A satellite's folded solar wing is held down for launch by one tie, which a pin puller lets go in orbit.

Datum: the outer panel's inner face, x = 0, with x negative towards the craft; z = 0 is the underside of the tie's reach.

- Fixing on that face: four M4 screws at y = ±12, z = -10 and -50.
- Release pin: 6 mm, upright, axis at x = -74. It must slide out under load with little friction.
- On the way in, the tie passes a window 22 mm wide, from x = -20 to -31 and from z = -51 to +6. At the pin it enters a slot 28 mm wide, from z = -1 to +6.
- A switch feels its end at x = -86.
- Pull: 355 N standing, and up to 300 N more at launch.
- Once the pin is out, it swings away with the panel.
- Three a year are needed.

The tie is an angle of 3 mm sheet: a leg screwed to the panel and an arm that reaches the pin. The arm narrows from 40 to 18 mm, which leaves 2 mm a side in the window.

At the eye, 655 N on (18 - 6.5) × 3 mm is 19 MPa. The leg decides the thickness. The pull acts 11.5 mm above the upper screws, where 31 mm of width is left beside the holes: 7,530 N mm / 46.5 mm³ = 162 MPa. 304 stainless yields at about 205 MPa, so 2.5 mm sheet, at about 230 MPa, would bend.

The eye is 6.5 mm, set 0.25 mm off the pin's axis so that it bears when drawn tight. It is drilled and reamed after bending, with no laser-cut hole for the reamer to follow, since its distance from the leg matters, and a dry film is baked on to keep the pin's friction low. Laser and brake suit three pieces.

The model, in FreeCAD:

```python
"""Lock tang, the tie. Its leg lies on the outer panel's inner face, x = 0, and its eye, drawn hard against the pin, reaches into the slot."""

import math
import FreeCAD as App
import Part
from FreeCAD import Vector

CLEAR = {3: 3.4, 4: 4.5, 5: 5.5, 6: 6.6, 8: 9}  # clearance holes
BEND_R = {3: 4, 6: 9}  # inside radius of thick sheet; thinner sheet takes its own thickness


def corners(x, y, middle=(0, 0)):
    return [(middle[0] + i * x, middle[1] + j * y) for i in (-1, 1) for j in (-1, 1)]


LEAF_GAP = 20
FOLD_R = 450
PAD_HOLES = corners(12, 20)
LOCK_R = 386
LOCK_PIN = 6
LOCK_EYE = 6.5
TANG_Z, TANG_T, TANG_W, TANG_NECK, TANG_TIP, TANG_PAD_Z = 1048, 3, 40, 18, 374, 1018


def setback(thick):
    """From a square bend's outer corner to its flat: the sheet and its inside radius."""
    return thick + BEND_R.get(thick, thick)


bend, face = setback(TANG_T), FOLD_R + LEAF_GAP / 2
side = [(-bend, TANG_W / 2), (-bend - 2, TANG_W / 2), (3 - LEAF_GAP, TANG_NECK / 2), (TANG_TIP - face, TANG_NECK / 2)]
outline = [Vector(x, y, 0) for x, y in side + [(x, -y) for x, y in side[::-1]]]
tang = Part.Face(Part.makePolygon(outline + outline[:1])).extrude(Vector(0, 0, TANG_T))

# the bend and the leg, as one profile across the width
y = -TANG_W / 2
pivot = Vector(-bend, y, TANG_T - bend)
foot = pivot.z - (TANG_Z - TANG_PAD_Z + 22)
diagonal = Vector(math.sqrt(0.5), 0, math.sqrt(0.5))
inside = bend - TANG_T
outer = Part.Arc(pivot + Vector(0, 0, bend), pivot + diagonal * bend, pivot + Vector(bend, 0, 0))
inner = Part.Arc(pivot + Vector(inside, 0, 0), pivot + diagonal * inside, pivot + Vector(0, 0, inside))
leg = Part.Wire([
    outer.toShape(),
    Part.LineSegment(Vector(0, y, pivot.z), Vector(0, y, foot)).toShape(),
    Part.LineSegment(Vector(0, y, foot), Vector(-TANG_T, y, foot)).toShape(),
    Part.LineSegment(Vector(-TANG_T, y, foot), Vector(-TANG_T, y, pivot.z)).toShape(),
    inner.toShape(),
    Part.LineSegment(Vector(-bend, y, 0), Vector(-bend, y, TANG_T)).toShape(),
])
tang = tang.fuse(Part.Face(leg).extrude(Vector(0, TANG_W, 0))).removeSplitter()

holes = [Part.makeCylinder(LOCK_EYE / 2, TANG_T, Vector(LOCK_R + (LOCK_EYE - LOCK_PIN) / 2 - face, 0, 0))]
for x, y in PAD_HOLES:
    holes.append(Part.makeCylinder(CLEAR[4] / 2, TANG_T, Vector(0, x, TANG_PAD_Z - TANG_Z + y), Vector(-1, 0, 0)))
tang = tang.cut(holes)

result = tang
Part.show(result)
```
